The sensor head on top of a robot's mast hangs on two link pins a side, and this upright piece carries the inner end of both pins. From the front pin as datum, the rear pin is 104 mm back and 80 mm up, both 16 mm thick; an aluminium bulkhead stands 74 mm ahead, from 16 mm below to 117 mm above, a flat lid closes the top at 117 mm, and on the inner face meet an aluminium shelf at 32 mm up and a rear wall 69 mm back. Each pin loads it with up to 1 kN in any direction; every kilogram up there makes the mast harder to fold and raise by hand, it works in rain and sun, and 120 are needed a year.

Low mass and aluminium neighbours lead to the same choice: 5052 plate, laser-cut and TIG-welded to bulkhead, shelf and rear wall.

At 8 mm thick, a pin presses with 1000 / (8 × 16) = 8 MPa. At the bulkhead, both pins pushing upward give 1 kN × (74 + 178) mm = 252 Nm on a weld line 133 mm high, or about 11 MPa. That leaves plenty for the softer metal beside a weld.

The outline follows the load. It starts with the bulkhead's full height, runs level under the lid and slopes up below from the front pin to the rear one. The lower corners are rounded to 30 mm, nearly concentric with the pins, so that about 22 mm of metal remains round each hole. The upper rear corner has a 24 mm radius.

The holes are 16.2 mm, cut in the same laser run as the edge, so their spacing needs no later drilling.

The part in CadQuery (millimetres):

```python
"""Inner head cheek. y runs rearward and z up; the front pin is at y = 942, z = 2030, and x = 0 is the middle of the plate."""

import cadquery as cq

CHEEK_T = 8
REAR_POST = {"foot": (1212, 1421), "head": (1046, 2110), "depth": 80, "middle": 1504}  # of each post only "head" is used here: the (y, z) of its pin
FRONT_POST = {"foot": (1140, 1338), "head": (942, 2030), "depth": 70, "middle": 1421}
MAST_PIN = 16
HEAD_TOP = 2147
HEAD_BACK = (264, 864, 2014)
HEAD_CHEEK = [(945, 1994), (1080, 2090), (1070, HEAD_TOP)]
HEAD_WALL_T = 4

front = HEAD_BACK[1] + HEAD_WALL_T

cheek = (
    cq.Workplane("YZ")
    .polyline([(front, HEAD_BACK[2]), *HEAD_CHEEK, (front, HEAD_TOP)])
    .close()
    .pushPoints([REAR_POST["head"], FRONT_POST["head"]])
    .circle((MAST_PIN + 0.2) / 2)
    .extrude(CHEEK_T / 2, both=True)
)
for corner, radius in zip(HEAD_CHEEK, [30, 30, 24]):
    cheek = cheek.edges("|X").edges(cq.selectors.NearestToPointSelector((0, *corner))).fillet(radius)

result = cheek
```
